- Job: the fixed half of a lid hinge on a food warmer. It stays on the lid when the lid is lifted off for washing, and finds its place again when the lid is lowered.
- Datum: the middle of its pocket, at the pivot's height (mm).
- Pocket: two upright cheeks, 3 thick and 70.5 apart. Each has an open-topped slot 5 wide, its bottom 18 above the datum. The floor lies 28 below.
- The way in from above is 80 long.
- Bush: a 16 mm neck passes through the plate, 14 behind the middle. Its 40 mm flange bears on one face and a 30 mm thrust washer on the other, squeezed with 530 N.
- Loads: 460 N horizontally from the pin, and up to 2.7 N m of hinge drag that tries to turn the plate.
- Steam, detergent. 4,800 pieces a year.

A flat plate can hang in the pocket by its own shape, without a fastener. I laser-cut it from 3 mm stainless 304, so it has 1 mm of room on each side in the 5 mm slots.

The body is 70 mm wide, 0.25 mm less than the pocket on each side. The cheeks therefore take the hinge's drag and the 460 N push on the plate's upright edges. At the top, lugs reach out 4 mm each way and rest on the slots' bottoms. They measure 78 mm over all and pass the 80 mm opening.

The lower edge ends 24 mm below the pivot, 4 mm above the floor, so the lugs always carry. Its corners are cut back 4 mm to guide the plate in. The plate rises to 22 mm above the pivot, which backs the whole 40 mm flange. The hole is 16.2 mm, 14 mm off the middle.

The part in OpenSCAD (millimetres):

```openscad
// Hinge plate. It hangs by its lugs between the bracket's cheeks, which keep it from turning.

$fn = 96;

PIVOT_Y = 14;
PLATE_T = 3;
PLAY = 0.2;  // in laser-cut holes
BUSH_NECK = 16;
// hinge plate, its lugs and lead-in
HINGE_W = 70;
HINGE_DEPTH = 24;
LUG = 4;
LUG_Z = 18;
LEAD = 4;

module lugs() {
    r = PLATE_T / 2;
    translate([0, LUG_Z + LUG / 2])
        offset(r = r)
            offset(delta = -r)
                square([HINGE_W + 2 * LUG, LUG], center = true);
}

module plate() {
    x = HINGE_W / 2;
    top = LUG_Z + LUG / 2;  // reaches into the lugs
    linear_extrude(PLATE_T)
        difference() {
            union() {
                polygon([
                    [-x + LEAD, -HINGE_DEPTH],
                    [x - LEAD, -HINGE_DEPTH],
                    [x, -HINGE_DEPTH + LEAD],
                    [x, top],
                    [-x, top],
                    [-x, -HINGE_DEPTH + LEAD]
                ]);
                lugs();
            }
            translate([PIVOT_Y, 0])
                circle(d = BUSH_NECK + PLAY);
        }
}

plate();
```
